Design the surround that a tall parcel locker door shuts against. Sizes are from the middle of the compartment's floor.
- The compartment is 636 mm wide outside and 1,018.1 mm high, from the module's 4.76 mm base plate to a 1.9 mm shelf. The shelf's front edge is thin and needs stiffening.
- Parcels of 450 x 850 mm must pass.
- A latch sits behind the frame, 278 mm to the right at mid height. Its nose is 24 x 30 mm, and its bolt drops 10 mm below the nose. Its two M4 screws are 66 mm apart, one above the other. Its case is 50 x 80 mm.
- A foam seal, 10 mm wide, must run round the opening and outside the latch.
- A pull of 1 kN on the latch is backed up by a post behind the frame.
- Rain runs down the door and must not enter; 60 a year.

The frame has to hold the latch and the seal and still leave a wide opening, so its four bars differ. The hinge side is 40 mm wide. The latch side is 60 mm, because the seal must pass between the latch and the outer edge; 6.5 mm is left between the latch's window and the seal. Top and bottom are 20 mm, enough for the seal. That leaves an opening of 536 x 978 mm.

The horizontal bars stand on edge against the shelf and the base plate and stiffen them, and the lower one is a sill against rain.

A 25 x 41 mm window lets the nose through from behind with its sprung bolt 10 mm out; the bolt then works in front of the frame, inside the door. It is smaller than the latch's case, so a pull presses the case against the frame and doesn't load the screws. These pass through two 4.5 mm holes.

The part is one flat laser-cut piece of 1.9 mm aluminium 5052, with no joint at the corners to leak. It is welded in and powder coated.

CAD program (CadQuery, mm):

```python
"""Tall door frame."""

import cadquery as cq

THIN = 1.52
SHEET = 1.9
MODULE_W = 636
LOCKER_H = {"small": 215, "medium": 340, "large": 500, "tall": 1020}
LOCKER_R = 4
STILES = (40, 60)
FRAME_BAR = 20
LATCH_X = 278
LATCH_NOSE = (24, 30, 32)
LATCH_HOLES = 66
LATCH_STROKE = 10
SIDES = (-1, 1)


def clear_height(size):
    return LOCKER_H[size] - SHEET


size = "tall"

high, (w, nose, _) = clear_height(size), LATCH_NOSE

opening = (
    cq.Workplane("XY", origin=((STILES[0] - STILES[1]) / 2, high / 2, 0))
    .rect(MODULE_W - sum(STILES), high - 2 * FRAME_BAR)
    .extrude(SHEET)
    .edges("|Z")
    .fillet(8)
)
latch = (
    cq.Workplane("XY")
    .center(LATCH_X, (high - LATCH_STROKE) / 2)
    .rect(w + 1, nose + LATCH_STROKE + 1)
    .extrude(SHEET)
)
latch_holes = (
    cq.Workplane("XY")
    .pushPoints([(LATCH_X, (high + side * LATCH_HOLES) / 2) for side in SIDES])
    .circle(2.25)
    .extrude(SHEET)
)

frame = (
    cq.Workplane("XY")
    .box(MODULE_W, high, SHEET, centered=(True, False, False))
    .edges("|Z")
    .fillet(LOCKER_R + THIN)
    .cut(opening)
    .cut(latch)
    .cut(latch_holes)
)

result = frame
```
